- Sets the paper's side edge on a two-hole punch, so that A5, US Letter and A4 sheets are centred.
- Datum: x = 0 midway between the punches (right positive), z = 0 at the desk.
- The finger's paper face must stand within 0.5 mm of x = -105, -139.7 and -148.5, hold each setting by itself, and push in to x = -61.5.
- It slides in a plastic channel 14.5 mm wide, from z = 0.95 to 3.95, open at x = -59 and closed at x = 57.5. Its floor is only five pairs of lips, 5 mm long, that reach 1.8 mm in from the walls; the rest is open to the desk.
- Both channel walls have round notches of 1.5 mm radius, centred 6.2 mm off the middle, every 8.7 mm from x = 54.5 to -32.5.
- The roof has a groove 4 mm wide and 1.2 mm deep, from x = 57.5 to a square end at x = -33.5. The guide must not pull out past it.
- Paper lies at z = 15 to 17.
- Pushed in from the left at assembly; 200,000 a year.

One ABS moulding does it all: finger, bar, detents and end stop. ABS is stiff enough for a thin bar and springy enough for the detents.

The bar is 14 x 2.5 mm and 119 mm long, the most that the closed channel takes with the finger at 61.5 mm. Even so, only 30 mm stays inside at A4, and the finger can droop to the desk.

Slits fork the inner end into three. The outer prongs, 3 mm wide, carry round bumps 116 mm from the finger's face, which puts them in a notch at every paper size. Passing between notches bends each prong 0.45 mm, a strain of 1.5 x 3 x 0.45 / 16² = 0.8%. The tongue between them has a barb, ramped for pushing in and square behind, that meets the groove's end at 148.5 mm.

The finger rises to z = 20.2, about 3 mm above a full stack. Ticks on the bar, read at the channel's mouth, show the three sizes.

CAD program (FreeCAD, mm):

```python
"""Paper guide. The finger's inner face is x = 0 and the bar's underside is z = 0, 1.2 mm above the desk; the bar's far end is forked into two detent prongs and a barbed tongue between them."""

import math

import FreeCAD as App
import Part
from FreeCAD import Vector

A4, LETTER, A5 = 148.5, 139.7, 105  # half the long edge of ISO 216 and US Letter sheets
WALL = 1.8
DRAFT = 1
TRAY_PLAY = 0.3
BASE_PLAN = dict(half=57, front=-25, waist=35, rear=101, side_r=280, rear_r=300, corner_r=17)
BAR_W = 14
BAR_T = 2.5
BAR_L = 119
FINGER_T, FINGER_H, FINGER_EDGE_R = 2.5, 19, 0.6
FINGER_R, FINGER_Y, FINGER_SLOPE, FINGER_LEAN = 3.5, -3, 24, 2
PRONG_L = 19
PRONG_W = 3
PRONG_SLIT = 1.5
PRONG_SHORT = 1
BUMP_X, BUMP_R, BUMP_H = BAR_L - 3, 1.5, 0.7
BARB_X = BAR_L - 4
BARB_W = 3
BARB_H = 1.2
BARB_LAND = 0.8
TICK_W, TICK_L, TICK_DEPTH = 0.6, 8, 0.3
PRONG_Y = (BAR_W - PRONG_W) / 2
BUMP_YS = [way * (BAR_W / 2 + BUMP_H - BUMP_R) for way in (-1, 1)]
TRAY_HALF = BASE_PLAN["half"] + TRAY_PLAY + WALL

edge = BAR_W / 2
slit_y = BAR_W / 2 - PRONG_W - PRONG_SLIT / 2


def tip(angle):
    """Point on the finger's round tip, in the YZ plane."""
    a = math.radians(angle)
    return Vector(0, FINGER_Y + FINGER_R * math.cos(a), FINGER_H - FINGER_R + FINGER_R * math.sin(a))


def prism(points, y, width):
    """Polygon of (x, z) points, extruded from y along +y."""
    corners = [Vector(x, y, z) for x, z in points]
    return Part.Face(Part.makePolygon(corners + corners[:1])).extrude(Vector(0, width, 0))


tip_end = 180 - FINGER_LEAN
sides = Part.makePolygon([
    tip(tip_end),
    Vector(0, -edge, BAR_T),
    Vector(0, -edge, 0),
    Vector(0, edge, 0),
    Vector(0, edge, BAR_T),
    tip(FINGER_SLOPE),
])
tip_arc = Part.Arc(tip(FINGER_SLOPE), tip((FINGER_SLOPE + tip_end) / 2), tip(tip_end)).toShape()
finger = Part.Face(Part.Wire(sides.Edges + [tip_arc])).extrude(Vector(-FINGER_T, 0, 0))

# both broad faces lean inwards from z = 0
wedge_h = FINGER_H + 1
lean = wedge_h * math.tan(math.radians(DRAFT))
wedge = prism(
    [(-FINGER_T, 0), (0, 0), (-lean, wedge_h), (lean - FINGER_T, wedge_h)],
    -BAR_W,
    2 * BAR_W,
)
finger = finger.common(wedge)
outer_face = min(finger.Faces, key=lambda f: f.CenterOfMass.x)
finger = finger.makeFillet(FINGER_EDGE_R, [e for e in outer_face.Edges if e.CenterOfMass.z > 0.01])

bumps = [Part.makeCylinder(BUMP_R, BAR_T, Vector(BUMP_X, y, 0)) for y in BUMP_YS]
slits = []
slit_x = BAR_L - PRONG_L + PRONG_SLIT / 2
for y in (-slit_y, slit_y):
    slits.append(Part.makeBox(PRONG_L, PRONG_SLIT, BAR_T, Vector(slit_x, y - PRONG_SLIT / 2, 0)))
    slits.append(Part.makeCylinder(PRONG_SLIT / 2, BAR_T, Vector(slit_x, y, 0)))
# only the tongue meets the channel's end
prong_ends = [
    Part.makeBox(
        2 * PRONG_SHORT,
        PRONG_W + PRONG_SLIT,
        BAR_T,
        Vector(BAR_L - PRONG_SHORT, y - (PRONG_W + PRONG_SLIT) / 2, 0),
    )
    for y in (-PRONG_Y, PRONG_Y)
]
bar = Part.makeBox(BAR_L + 1, BAR_W, BAR_T, Vector(-1, -edge, 0)).multiFuse(bumps)
for cutter in slits + prong_ends:
    bar = bar.cut(cutter)

barb = prism(
    [(BARB_X, BAR_T), (BAR_L, BAR_T), (BARB_X + BARB_LAND, BAR_T + BARB_H), (BARB_X, BAR_T + BARB_H)],
    -BARB_W / 2,
    BARB_W,
)

result = finger.fuse(bar).fuse(barb)
for size in (A5, LETTER, A4):  # read at the channel's mouth
    corner = Vector(size - TRAY_HALF - TICK_W / 2, -TICK_L / 2, BAR_T - TICK_DEPTH)
    result = result.cut(Part.makeBox(TICK_W, TICK_L, 2 * TICK_DEPTH, corner))

result = result.removeSplitter()
Part.show(result)
```
